- Purpose: close the underside of a small servo, press its circuit board home and let the lead out.
- Datum: the cover's joint plane, depths downward, x from the middle of the 23 x 12 mm case.
- Middle case: a spigot 22 x 11 mm enters 0.7 deep and must seat there.
- Board: 20.4 x 9.6 x 0.8, corners cut 2.3, underside at depth 3.3. It is backed from above by the motor and by feet at x 8.25. Solder points reach depth 4.0.
- Motor: 8 along x, 10 across, centred at x -6.2, ends at depth 2.5.
- Lead: three 1.1 mm wires side by side under the board, leaving at the +x end. A tongue 3.34 wide, flaring 3° a side, presses on them at depth 3.55.
- Screws: four, 1.0 mm, at (±10, ±4.5); heads 1.9 x 0.83, bearing at depth 4.4.
- The host leaves 7.5 mm of depth.
- Load: screw clamping. Quantity: 500,000 a year.

The wires lie under the board, so the floor's inner face goes 1.1 mm below it, at depth 4.4. A 1.0 mm floor makes the cover 5.4 mm deep and still sinks the screw heads by 0.17 mm.

It is injection moulded in PA6. All hollows open upward and the head pockets downward, so a straight mould makes it.

The board must not hang on its solder joints. Four pips, 0.3 mm high and 0.25 mm across at the tip, stand on corner ledges and press it up. They are 0.05 mm too tall on purpose, and crush to take up the tolerance.

A step 0.45 mm wide and 0.7 mm deep receives the spigot, so the screws clamp on a solid seat. The notch for the lead is 3.4 mm wide at the floor and flares by 3 degrees a side to match the tongue. The room is widened round the motor and opens into the front screw holes, which avoids thin webs there.

CAD program (build123d, mm):

```python
"""Bottom cover. Heights count up from its underside, so the joint plane lies at z = 5.4; +x is the rear, where the lead leaves."""

from math import radians, tan
from build123d import *

LENGTH, WIDTH = 23.0, 12.0
LOWER_SEAM = 5.4
CORNER = 0.7
TOP_CORNER = 0.4
FINE_EDGE = 0.15
DRAFT = 0.5
SLOPE = tan(radians(DRAFT))
WALL = 0.9
FLOOR = 1.0
DECK = 0.9
ROOM_CORNER, ROOT = 0.4, 0.2  # inside radii
DECK_TOP = 15.8  # top of the middle case's deck; the motor seats under the deck
DECK_UNDER = DECK_TOP - DECK
CRUSH = 0.1
STEP_WIDE = 0.45
STEP_DEEP = 0.7
SCREW_X, SCREW_Y = 10.0, 4.5
SCREWS = [(i * SCREW_X, j * SCREW_Y) for i in (-1, 1) for j in (-1, 1)]
FRONT_SCREWS = SCREWS[:2]
SCREW_CLEAR = 1.2
HEAD_POCKET = 2.0
CHANNEL = 1.3
SCREW_SEAT = 1.0
POST, LEDGE = 1.15, 2.2  # radii round a screw: of its post, and under the board
STAGES = [(0.2, 9, 48, 0.5), (0.25, 9, 39, 0.6), (0.3, 9, 31, 0.4), (0.4, 7, 23, 0.3)]
CENTRES = [module * (pinion + wheel) / 2 for module, pinion, wheel, _ in STAGES]
OUTPUT_X = 5.5
PIN_X = OUTPUT_X - CENTRES[3]
MOTOR_X = PIN_X - CENTRES[0]
MOTOR_D = 10.0
MOTOR_FLATS = 8.0
MOTOR_LENGTH = 12.0
POCKET_PLAY = 0.1
CHEEK_PITCH = 5.5
BOARD = (20.4, 9.6, 0.8)
BOARD_Z = DECK_UNDER - MOTOR_LENGTH - BOARD[2]
PIP, PIP_X, PIP_Y = (0.7, 0.25, 0.3), OUTPUT_X + CHEEK_PITCH / 2, 4.1  # a pip's foot, tip and height
LEDGE_Z = BOARD_Z + CRUSH / 2 - PIP[2]
WIRE = 1.1
NOTCH_WIDE, NOTCH_Z, NOTCH_DRAFT = 3.4, BOARD_Z - WIRE, 3
ON_BASE = (Align.CENTER, Align.CENTER, Align.MIN)


def level(z, x=0):
    """A sketch plane at that height, its origin on the axis at x."""
    return Plane(origin=(x, 0, z))


def edges_at(part, z):
    return part.edges().filter_by(Plane.XY).filter_by_position(Axis.Z, z - 0.01, z + 0.01)


def from_below(x, y, z):
    """The place of a hole that is sunk upward."""
    return Location((x, y, z), (180, 0, 0))


def plan_outline(inset, length=LENGTH):
    """The case's outline, set in all round."""
    with BuildSketch() as plan:
        RectangleRounded(length - 2 * inset, WIDTH - 2 * inset, TOP_CORNER)
    return plan.sketch


def room_outline(post, wall=WALL, front=None):
    """The inside of a shell, or its part behind front, less a screw post of that radius in each corner."""
    reach = 2  # a post runs on into both walls
    rear, side = LENGTH / 2 - wall, WIDTH / 2 - wall
    front = -rear if front is None else front
    with BuildSketch() as room:
        with Locations((front, 0)):
            Rectangle(rear - front, 2 * side, align=(Align.MIN, Align.CENTER))
        with GridLocations(2 * (SCREW_X + reach), 2 * (SCREW_Y + reach), 2, 2):
            RectangleRounded(2 * (reach + post), 2 * (reach + post), post, mode=Mode.SUBTRACT)
        fillet([v for v in room.vertices() if min(rear - abs(v.X), side - abs(v.Y)) < 0.01], ROOM_CORNER)
    return room.sketch


def channels_outline():
    """The ways of the two front screws: they open into the motor's room, so that no thin web stands between."""
    with BuildSketch() as channels:
        for x, y in FRONT_SCREWS:
            screw = Vector(x - MOTOR_X, y)
            SlotCenterPoint(screw * 0.75, screw, CHANNEL)
    return channels.sketch


def can_outline(inset=0):
    with BuildSketch() as can:
        Circle(MOTOR_D / 2 - inset)
        Rectangle(MOTOR_FLATS - 2 * inset, MOTOR_D + 1, mode=Mode.INTERSECT)
    return can.sketch


with BuildPart() as cover:
    with BuildSketch(level(LOWER_SEAM)):
        RectangleRounded(LENGTH, WIDTH, CORNER)
    extrude(amount=-LOWER_SEAM, taper=DRAFT)
    fillet(edges_at(cover, 0), FINE_EDGE)
    # Room for the board, with a ledge in each corner
    with BuildSketch(level(LOWER_SEAM)):
        add(room_outline(POST))
    extrude(amount=LEDGE_Z - LOWER_SEAM, taper=DRAFT, mode=Mode.SUBTRACT)
    with BuildSketch(level(LEDGE_Z)):
        add(room_outline(LEDGE, WALL + (LOWER_SEAM - LEDGE_Z) * SLOPE))
    extrude(amount=FLOOR - LEDGE_Z, taper=DRAFT, mode=Mode.SUBTRACT)
    fillet(edges_at(cover, FLOOR), ROOT)
    # Relief for the motor's end cap, open to the front screws
    with BuildSketch(level(LEDGE_Z, MOTOR_X)):
        add(can_outline(-POCKET_PLAY))
        add(channels_outline())
    extrude(amount=LOWER_SEAM - LEDGE_Z, mode=Mode.SUBTRACT)
    # Crush pips under the board
    with Locations((0, 0, LEDGE_Z)), GridLocations(2 * PIP_X, 2 * PIP_Y, 2, 2):
        Cone(PIP[0] / 2, PIP[1] / 2, PIP[2], align=ON_BASE)
    # Step of the seam and notch of the lead
    with BuildSketch(level(LOWER_SEAM)):
        add(plan_outline(STEP_WIDE))
    extrude(amount=-STEP_DEEP, mode=Mode.SUBTRACT)
    with BuildSketch(level(NOTCH_Z, LENGTH / 2)):
        Rectangle(3 * WALL, NOTCH_WIDE)
    extrude(amount=LOWER_SEAM - NOTCH_Z, taper=-NOTCH_DRAFT, mode=Mode.SUBTRACT)
    # Screw holes with sunk heads
    with Locations(*[from_below(x, y, 0) for x, y in SCREWS]):
        CounterBoreHole(SCREW_CLEAR / 2, HEAD_POCKET / 2, SCREW_SEAT, LOWER_SEAM)

result = cover.part
```
